The aileron servo in a drone's right wing sits in a bay under the upper skin, and its linkage stands out of the surface. Design the lid.

Datum: the bay's centre, on the wing's chord plane; outboard and aft positive.

- Bay: 64 x 64 mm, corner radius 5, in a 0.7 mm skin about 16.6 mm above the plane here; surface file supplied.
- A frame under the skin takes four 2.2 mm tapping screws at 28 mm each way.
- Linkage: servo horn at 6 aft, aileron horn at 58 aft, both 9.5 to 11.5 outboard. They reach 19 mm above the plane and swing up to 28 degrees. A 2 mm rod joins them, 15 outboard and 16.5 up, with legs reaching in to 5 outboard.
- The aileron turns about a line 58 aft, 2.5 up, 22 degrees upward.
- Air load about 3 N. Low drag.
- 60 a year.

Lid and fairing are one piece, so the linkage is open to view as soon as four screws are out. Sintered PA12 makes the thin hollow blister on a curved plate without a tool.

The plate is 63 mm square, 0.5 mm short of the bay on each side, and 1.0 mm thick. It rests on the frame and stands 0.3 mm proud of the skin. With only 3 N of air load, four 2.4 mm holes for the tapping screws are plenty.

The blister is a round body of 11.5 mm radius, centred 11 mm outboard and 11 above the plane, with a 0.8 mm wall. That clears the rod and its legs on both sides. Its front is half an ellipse 28 mm long, for low drag. It runs on past the plate, over the skin, to about 12 mm behind the aileron's hinge. There its underside is cut away on a slope of 22 degrees, so the aileron can rise beneath it.

The part in build123d (millimetres):

```python
"""Servo hatch R.

x runs outboard from the aircraft's middle, y aft from its nose and z up from the wing's chord plane. The bay's centre lies at x 424, y 538.
"""

import math
from functools import cache
from build123d import *

PANEL_GAP = 0.5
SKIN = 0.7
WING = ([(60, 396, 678), (260, 401, 665), (410, 410, 654), (560, 423, 643), (690, 441, 635), (785, 459, 631),  # span, leading edge, trailing edge
         (865, 484, 628), (934, 519, 626), (975, 551, 624), (992, 572, 619), (1000, 586, 613)], 0.12, 0.07)
AILERON_HINGE = (596, 2.5)
FLAP_WALL = 0.8
BAY_X, BAY_Y, BAY, BAY_SCREWS = 424, 538, (64, 64), (56, 56)
BLISTER_X, BLISTER_Z, BLISTER_R, BLISTER_FRONT, BLISTER_BACK = 435, 11, 11.5, 516, 608
FIN = ([(10, 1145, 1316), (110, 1167, 1319), (185, 1191, 1320), (260, 1226, 1322), (315, 1262, 1325), (347, 1290, 1327), (366, 1311, 1327)], 0.10, 0)
AFT = (0, 1, 0)


def steps(first, last, count):
    return [first + (last - first) * k / count for k in range(count + 1)]


def solve(rising, low, high):
    """Where a rising function passes zero."""
    for _ in range(30):
        middle = (low + high) / 2
        low, high = (low, middle) if rising(middle) > 0 else (middle, high)
    return low


def row_at(rows, at):
    """The sizes at one place, on smooth curves through the rows that never overshoot them."""
    k = max(0, min(len(rows) - 2, sum(row[0] <= at for row in rows) - 1))
    step = rows[k + 1][0] - rows[k][0]
    t = (at - rows[k][0]) / step

    def slope(i, c):
        p, q = ((rows[j + 1][c] - rows[j][c]) / (rows[j + 1][0] - rows[j][0]) for j in (max(i - 1, 0), min(i, len(rows) - 2)))
        return 2 * p * q / (p + q) * step if p * q > 0 else 0

    return [(1 - t) ** 2 * ((1 + 2 * t) * rows[k][c] + t * slope(k, c)) + t * t * ((3 - 2 * t) * rows[k + 1][c] + (t - 1) * slope(k + 1, c))
            for c in range(1, len(rows[0]))]


def outline(*runs):
    """A closed wire: a spline through each run of points, and a straight line over each gap between runs."""
    runs, edges = [[Vector(p) for p in run] for run in runs], []
    for run, following in zip(runs, runs[1:] + runs[:1]):
        if len(run) > 1:
            edges.append(Edge.make_spline(run, parameters=list(range(len(run)))))
        if (run[-1] - following[0]).length > 1e-6:
            edges.append(Edge.make_line(run[-1], following[0]))
    return Wire(edges)


def rod(diameter, start, way, length):
    return Solid.make_cylinder(diameter / 2, length, Plane(start, z_dir=way))


def half_thickness(u):
    """NACA four-digit section, one chord thick."""
    return 5 * (0.2969 * u ** 0.5 - 0.126 * u - 0.3516 * u ** 2 + 0.2843 * u ** 3 - 0.1036 * u ** 4)


def foil_point(surface, x, u, side, inset=0):
    """A point of the wing or fin, at the share u of its chord, inset under the upper (1) or lower (-1) skin."""
    rows, thick, camber = surface
    lead, trail = row_at(rows, x)
    nose = lead + inset * math.hypot(1, lead - row_at(rows, x - 1)[0])
    z = (trail - lead) * (camber * u * (1 - u) + side * thick * half_thickness(u))
    return Vector(x, nose + (trail - nose) * u, z - side * inset * math.tanh(4 * u ** 0.5))


def foil_at(surface, x, y, side, inset=0):
    return foil_point(surface, x, solve(lambda u: foil_point(surface, x, u, side, inset).Y - y, 0, 1), side, inset)


def foil_curve(surface, x, side, inset=0, end=1):
    return [foil_point(surface, x, end * v * v, side, inset) for v in steps(0, 1, 14)]


def foil_pair(surface, x, inset, back=math.inf):
    """Upper and lower curve of a closed section, which ends at back or where it has thinned to a millimetre."""
    def over(u):
        top = foil_point(surface, x, u, 1, inset)
        return max(1 - top.Z + foil_point(surface, x, u, -1, inset).Z, top.Y - back)

    end = solve(over, 0.3, 1)
    return foil_curve(surface, x, 1, inset, end), foil_curve(surface, x, -1, inset, end)[::-1]


@cache
def foil(name, inset, first, last, back=math.inf):
    """A length of the wing or fin as one solid."""
    surface = {"wing": WING, "fin": FIN}[name]
    return Solid.make_loft([outline(*foil_pair(surface, x, inset, back)) for x in steps(first, last, max(3, round((last - first) / 15)))])


def square_hole(diameter, plane):
    return diameter, plane.origin + plane.z_dir * 2, -plane.z_dir, 6


def bay_spot(x, y):
    here, aft, out = (foil_at(WING, x + dx, y + dy, 1) for dx, dy in ((0, 0), (0, 1), (1, 0)))
    return Plane(here, x_dir=out - here, z_dir=(out - here).cross(aft - here))


BAY_SPOTS = [bay_spot(BAY_X + i * BAY_SCREWS[0] / 2, BAY_Y + j * BAY_SCREWS[1] / 2) for i in (-1, 1) for j in (-1, 1)]


def bay_wing(inset):
    return foil("wing", inset, BAY_X - 50 - inset, BAY_X + 50 + inset)


def blister(inset):
    nose = 28
    with BuildPart() as body:
        with BuildSketch(Plane.YZ.offset(BLISTER_X)) as profile:
            with Locations((BLISTER_FRONT + nose, BLISTER_Z)):
                Ellipse(nose - 2 * inset, BLISTER_R - inset)
                Rectangle(BLISTER_BACK - BLISTER_FRONT - nose + inset, 2 * (BLISTER_R - inset), align=(Align.MIN, Align.CENTER))
                Rectangle(200, BLISTER_R, align=(Align.CENTER, Align.MAX), mode=Mode.INTERSECT)
        revolve(profile.sketch, Axis((BLISTER_X, 0, BLISTER_Z), AFT))
    return body.part


@cache
def make_servo_hatch_r():
    """The lid of the servo bay, with the blister over horns and pushrod."""
    with BuildPart() as hood:
        add(blister(0))
        add(bay_wing(-0.15), mode=Mode.SUBTRACT)
        with BuildSketch(Plane.YZ):
            Polygon((AILERON_HINGE[0] - 9, 0), (AILERON_HINGE[0] - 9, BLISTER_Z), (BLISTER_BACK + 1, BLISTER_Z + 9), (BLISTER_BACK + 1, 0), align=None)
        extrude(amount=500, mode=Mode.SUBTRACT)
    with BuildPart() as hatch:
        with BuildSketch(Plane.XY.offset(AILERON_HINGE[1])):
            with Locations((BAY_X, BAY_Y)):
                RectangleRounded(BAY[0] - 2 * PANEL_GAP, BAY[1] - 2 * PANEL_GAP, 4.5)
        extrude(amount=25)
        add(bay_wing(-0.3), mode=Mode.INTERSECT)
        add(bay_wing(SKIN), mode=Mode.SUBTRACT)
        add(hood.part)
        add(blister(FLAP_WALL), mode=Mode.SUBTRACT)
        add([rod(*square_hole(2.4, spot)) for spot in BAY_SPOTS], mode=Mode.SUBTRACT)
    return hatch.part


result = make_servo_hatch_r()
```
